Back wall for the chamber of a CO2 incubator; 2,000 a year. Everything that serves the chamber passes through it.

Positions are (across, up) in mm from the middle of the chamber floor, seen from the front.
- The other walls end 22 mm in front of the back plane. Their opening is 643 x 700 mm inside, with 30 mm corners. The joint must be gas-tight.
- Grommets for 10 mm holes: (40, 500), (40, 540), (110, 540), (-115, 450), (-115, 560).
- Grommets for 18 mm holes: (0, 175), (±77, 220), (-60, 510), (0, 630).
- A 32 mm port tube: (-262, 635).
- A socket with a 19.6 mm body: (265, 195), with four 4.2 mm tapping screws on a 26 mm square.
- Two pins with 5.9 mm spigots: (±105, 662).
- An air duct 296 mm wide lies flat against the middle.
- It meets 37 °C, condensation, peroxide vapour and 70% ethanol, and must have no corner that a cloth can't reach.

I draw this wall from 1 mm stainless 304 as a shallow tray. Its rim comes forward 22 mm to meet the other walls, less a 0.1 mm gap for the root of the weld. The seam then lies on the walls and not in the corner. The corner itself is one sheet with a 20 mm inside radius, which a cloth can follow.

A flat sheet of this size would drum and warp. Two upright ribs, 64 x 440 mm, stand 6 mm into the chamber and stiffen it. They are centred 186 mm from the middle, so the strip behind the duct stays flat.

All 18 holes are pierced after drawing, so that the press can't pull them out of place. The port hole is 32.2 mm for its 32 mm tube, and the pin holes are 6.0 mm for 5.9 mm spigots: close enough to weld without filling a gap. The socket's screws cut their own thread in 3.3 mm holes.

CAD program (build123d, mm):

```python
"""Liner back.

Heights in the constants count from a level 150 mm below the chamber floor.
The solid's origin is the middle of the other walls' rear opening, 350 mm above that floor:
x points right as seen from the front, y down and z to the rear.
"""

from build123d import *

SHEET = 1
PILOT = 3.3
CHAMBER_X, CHAMBER_H, CHAMBER_Y, CHAMBER_Z, CORNER = 321.5, 700, 523, 500, 30
BACK_DISH = 22
ROOT_GAP = 0.1
RIB_X, RIB_Z, RIB_W, RIB_TALL = 186, 550, 64, 440
FAN_Z = 780
PIN_X = 105
PIN_Z = 812
PIN_SPIGOT = 5.9
PORT_X, PORT_Z, PORT_BORE = -262, 785, 30
ROD_Z = 325
LAMP_X = 77
LAMP_Z = 370
SOCKET_X, SOCKET_Z = 265, 345
CO2_PROBE, THERMISTOR, LIMIT = (-60, 660), (40, 690), (40, 650)
INJECTOR, SAMPLER, RELIEF = (110, 690), (-115, 600), (-115, 710)
DOWN = Rot(180, 0, 0)
FRONT = Rot(90, 0, 0)
REAR = Rot(-90, 0, 0)
RIGHT, LEFT = Rot(0, 90, 0), Rot(0, -90, 0)
SIDES = {-1: LEFT, 1: RIGHT}
TOP = (Align.CENTER, Align.CENTER, Align.MAX)


def facing(way, y, spots):
    return [Pos(x, y, z) * way for x, z in spots]


def paired(spots, about=0):
    return [(about + s * x, z) for s in SIDES for x, z in spots]


SOCKET_SCREWS = facing(FRONT, CHAMBER_Y - 2, paired([(13, SOCKET_Z + s * 13) for s in SIDES], SOCKET_X))
DUCT_PINS = facing(FRONT, CHAMBER_Y, paired([(PIN_X, PIN_Z)]))
SENSOR_PASSES, GAS_PASSES, LAMP_PASSES = [THERMISTOR, LIMIT], [INJECTOR, SAMPLER, RELIEF], paired([(LAMP_X, LAMP_Z)])
LARGE_PASSES = [(0, FAN_Z), (0, ROD_Z), CO2_PROBE] + LAMP_PASSES
SMALL_SEALS = facing(REAR, CHAMBER_Y, SENSOR_PASSES + GAS_PASSES)
LARGE_SEALS = facing(REAR, CHAMBER_Y, LARGE_PASSES)
SMALL_HOLE = 10
LARGE_HOLE = 18
SOCKET_HOLE = 20


def drill(places, d, depth=6):
    with Locations(*places):
        Hole(d / 2, depth)


def root_edges(p):
    """Where a form meets the slab that it stands on."""
    return p.faces().filter_by(Plane.XY).sort_by(Axis.Z)[1].inner_wires().edges()


def dish(length, width, corner, depth, draft, nose, root, inset):
    """A drawn form that stands on a slab, with its surface moved in by inset."""
    with BuildPart() as p:
        Box(length + 160, width + 160, 20, align=TOP)
        with BuildSketch():
            RectangleRounded(length, width, corner)
        extrude(amount=depth, taper=draft)
        fillet(p.edges().group_by(Axis.Z)[-1], nose)
        fillet(root_edges(p), root)
        if inset:
            offset(amount=-inset, kind=Kind.INTERSECTION)
    return p.part


def back_form(inset):
    """The back wall seen from behind, with two upright ribs that stand into the chamber beside the duct."""
    rib = dish(RIB_W, RIB_TALL, 14, 6, 50, 4, 4, SHEET - inset)
    with BuildPart() as p:
        with BuildSketch(Plane.XY.offset(-10)):
            RectangleRounded(2 * (CHAMBER_X + SHEET - inset), CHAMBER_H + 2 * (SHEET - inset), CORNER + SHEET - inset)
        extrude(amount=10 + BACK_DISH + SHEET - inset)
        fillet(p.edges().group_by(Axis.Z)[-1], BACK_DISH - 2 + SHEET - inset)
        with Locations([Pos(s * RIB_X, CHAMBER_Z - RIB_Z, BACK_DISH) * DOWN for s in SIDES]):
            add(rib, mode=Mode.SUBTRACT)
    return p.part


BACK_PLACE = Pos(0, CHAMBER_Y - BACK_DISH, CHAMBER_Z) * REAR
BACK_HOLES = [(SMALL_SEALS, SMALL_HOLE), (LARGE_SEALS, LARGE_HOLE), (SOCKET_SCREWS, PILOT), (DUCT_PINS, PIN_SPIGOT + 0.1),
              (facing(REAR, CHAMBER_Y, [(PORT_X, PORT_Z)]), PORT_BORE + 2.2), (facing(REAR, CHAMBER_Y, [(SOCKET_X, SOCKET_Z)]), SOCKET_HOLE)]

with BuildPart() as p:
    add(back_form(0))
    add(back_form(SHEET), mode=Mode.SUBTRACT)
    split(bisect_by=Plane.XY.offset(ROOT_GAP))
    for places, d in BACK_HOLES:
        drill([BACK_PLACE.inverse() * place for place in places], d)

result = p.part
```
